An electrician sometimes has to open a switch's cover while the switch is ON. This part lets a screwdriver, from outside, turn the pawl that holds the cover shut. Bare fingers shouldn't manage it.

It passes through a stack 6.5 mm thick: cover, plate and bronze washer. The closest bore is 10 mm. Below the stack sits the pawl, 3 mm thick, with an 8 mm eye that has two flats 6 mm apart. Pawl and part must turn together through 20 degrees, freely enough for a spring that gives only 27 N mm at its weakest. They must never come apart in service.

If someone heaves on the cover, a keeper on the box holds the pawl down with up to 200 N. It bears 16 mm to the side of the axis, so the pawl also tries to tip. Indoors, dry; 1,500 a year.

This is a shoulder rivet with a screwdriver slot. The weak spring decides the shoulder: 9.8 mm in a 10 mm bore, and 6.9 mm long through a 6.5 mm stack. That leaves 0.4 mm of end play, so closing the rivet can't pinch the joint.

The tail is 7.9 mm with flats 5.9 mm apart, a close fit in the pawl's eye. After assembly its end is riveted over to 12 mm diameter, which no vibration can undo. That calls for soft steel, so I use C10C, turned from bar, with the slot and flats milled, then zinc plated. At 200 N the 42 mm² tail sees 5 MPa of straight pull. The 16 mm offset adds up to 3200 N mm of bending. The pawl's arm runs along the flats, and that way the tail's section modulus is 46 mm³, which makes 70 MPa. The sum, 75 MPa, is less than half the yield point of soft C10C.

The head is 16 mm across and 4 mm high, with a rounded edge. Its slot is 2 mm wide and 2 mm deep.

Left open, the head could be turned by bare fingers: 27 N mm is only 3.4 N at its rim, an easy pinch even if the spring doubles it, and a fingernail fits the slot. So I've asked the cover's designer for a fixed cap over the head, of 1.5 mm steel and closed all round, 18 mm wide inside, with its underside 8 mm above the cover and an 8 mm hole in line for the screwdriver. With its end play the head reaches at most 4.4 mm above the cover, so its top lies at least 5.1 mm down that hole: too deep for a fingertip, but a screwdriver with a 6.5 mm blade gets to the slot. Two M4 weld studs with locknuts, outside the cover and 18 mm to either side of the axis along the cover's length, hold the cap; it goes on after the rivet is closed.

The part in CadQuery (millimetres):

```python
"""Release screw."""

import cadquery as cq

SHEET = 1.5
PLATE = 3
PLAY = 0.2
PIVOT_D = 10
TAIL_D = 8
TAIL_AF = 6
SPACER = 5
RELEASE_RIVET, RELEASE_SLOT = (16, 4, 3.5, SHEET + SPACER + 2 * PLAY, PLATE), 2


def rivet(head_d, head_h, crown, shoulder, grip, upset=2):
    """A shoulder rivet below its head, as set, with flats on its tail."""
    head = cq.Workplane("XY").circle(head_d / 2).extrude(head_h).faces(">Z").edges().fillet(crown)
    pivot = cq.Workplane("XY").circle((PIVOT_D - PLAY) / 2).extrude(-shoulder)
    length = shoulder + grip
    tail = (
        cq.Workplane("XY")
        .circle((TAIL_D - 0.1) / 2)
        .extrude(-length)
        .intersect(cq.Workplane("XY").rect(2 * TAIL_D, TAIL_AF - 0.1).extrude(-length))
    )
    formed = cq.Workplane("XY", origin=(0, 0, -length)).circle(6).extrude(-upset)
    return head.union(pivot).union(tail).union(formed)


slot = (
    cq.Workplane("XY", origin=(0, 0, RELEASE_RIVET[1]))
    .rect(20, RELEASE_SLOT)
    .extrude(-RELEASE_SLOT)
)

result = rivet(*RELEASE_RIVET).cut(slot)
```
